Ultrasonic sensors look out through holes in a robot's skirt. The skirt must come off without them, so each hangs from the plate above.

- Datum: underside of the plate, z = 0; the sensor's flat back, y = 0, with y pointing into the robot.
- The plate has M4 threads at x = ±15 mm, y = 16.
- The sensor weighs 22 g and has M3 threads in its back at x = ±17, z = −63. Between them, at x = 0, is a plug about 9 × 10 mm that must stay accessible.
- The sensor's face stands 0.5 mm behind the skirt. A 5 N pull on the cable may move it 0.2 mm at most.
- Room: 58 mm wide and 30 mm deep behind the sensor.
- 7,200 a year.

An L from one strip of DC01 steel reaches both sets of threads with a single bend. It is laser-cut, 46 mm wide and 2.5 mm thick, then zinc plated.

The upright leg drops 75 mm, past the sensor's screws. The foot turns inward for 25 mm, so its M4 screws are driven from below, behind the sensor. At 5 N on a 63 mm arm, the bending of leg and foot together moves the sensor by less than 0.1 mm, well inside the 0.5 mm gap.

A 15 mm hole between the two 3.4 mm screw holes lets the plug through. It lies at the loaded end of the leg, where there is almost no bending, so it costs no useful stiffness.

CAD program (FreeCAD, mm):

```python
"""Sonar hanger. Hangs a sonar under the middle plate, so that the skirts come off without leads.

Here the origin lies midway between the sonar's two round faces, y is up and z points out through the skirt:
the plate's underside is at y = 81 and the sonar's flat back at z = -17.
"""

import math

import FreeCAD as App
import Part
from FreeCAD import Vector

SONAR_Z = 99
MID_LOW = 180
CLEAR = {3: 3.4, 4: 4.5, 5: 5.5, 6: 6.6}
SONAR_CASE = (54, 37, 11)
SONAR_CAN_L = 6
SONAR_SCREW_X, SONAR_SCREW_Y, HANGER_W, HANGER_T, HANGER_FOOT, HANGER_HOLE = 17, 18, 46, 2.5, 25, 15
Y = Vector(0, 1, 0)
Z = Vector(0, 0, 1)

SONAR_BACK, HANGER_TOP = -SONAR_CAN_L - SONAR_CASE[2], MID_LOW - SONAR_Z
HANGER_HOLES = [(s * 15, HANGER_TOP, SONAR_BACK - HANGER_FOOT + 9) for s in (-1, 1)]


def bored(at, way, d, depth):
    """A drill of diameter d that reaches depth to each side of at, along way."""
    return Part.makeCylinder(d / 2, 2 * depth, Vector(*at) - way * depth, way)


def folded(low, top, back, foot, t, x):
    """The section of sheet t thick, with an inside radius of t, on the plane at x."""
    def p(y, z):
        return Vector(x, y, z)

    cy, cz = top - 2 * t, back - 2 * t  # centre of the bend
    k = math.sqrt(0.5)
    edges = [
        Part.LineSegment(p(low, back), p(cy, back)),
        Part.Arc(p(cy, back), p(cy + 2 * t * k, cz + 2 * t * k), p(top, cz)),
        Part.LineSegment(p(top, cz), p(top, foot)),
        Part.LineSegment(p(top, foot), p(top - t, foot)),
        Part.LineSegment(p(top - t, foot), p(top - t, cz)),
        Part.Arc(p(top - t, cz), p(cy + t * k, cz + t * k), p(cy, back - t)),
        Part.LineSegment(p(cy, back - t), p(low, back - t)),
        Part.LineSegment(p(low, back - t), p(low, back)),
    ]
    return Part.Face(Part.Wire([e.toShape() for e in edges]))


section = folded(SONAR_SCREW_Y - 12, HANGER_TOP, SONAR_BACK, SONAR_BACK - HANGER_FOOT, HANGER_T, -HANGER_W / 2)
hanger = section.extrude(Vector(HANGER_W, 0, 0))

holes = [bored((s * SONAR_SCREW_X, SONAR_SCREW_Y, SONAR_BACK), Z, CLEAR[3], 3) for s in (-1, 1)]
holes.append(bored((0, SONAR_SCREW_Y, SONAR_BACK), Z, HANGER_HOLE, 3))
holes += [bored(at, Y, CLEAR[4], 3) for at in HANGER_HOLES]

result = hanger.cut(holes)
Part.show(result)
```
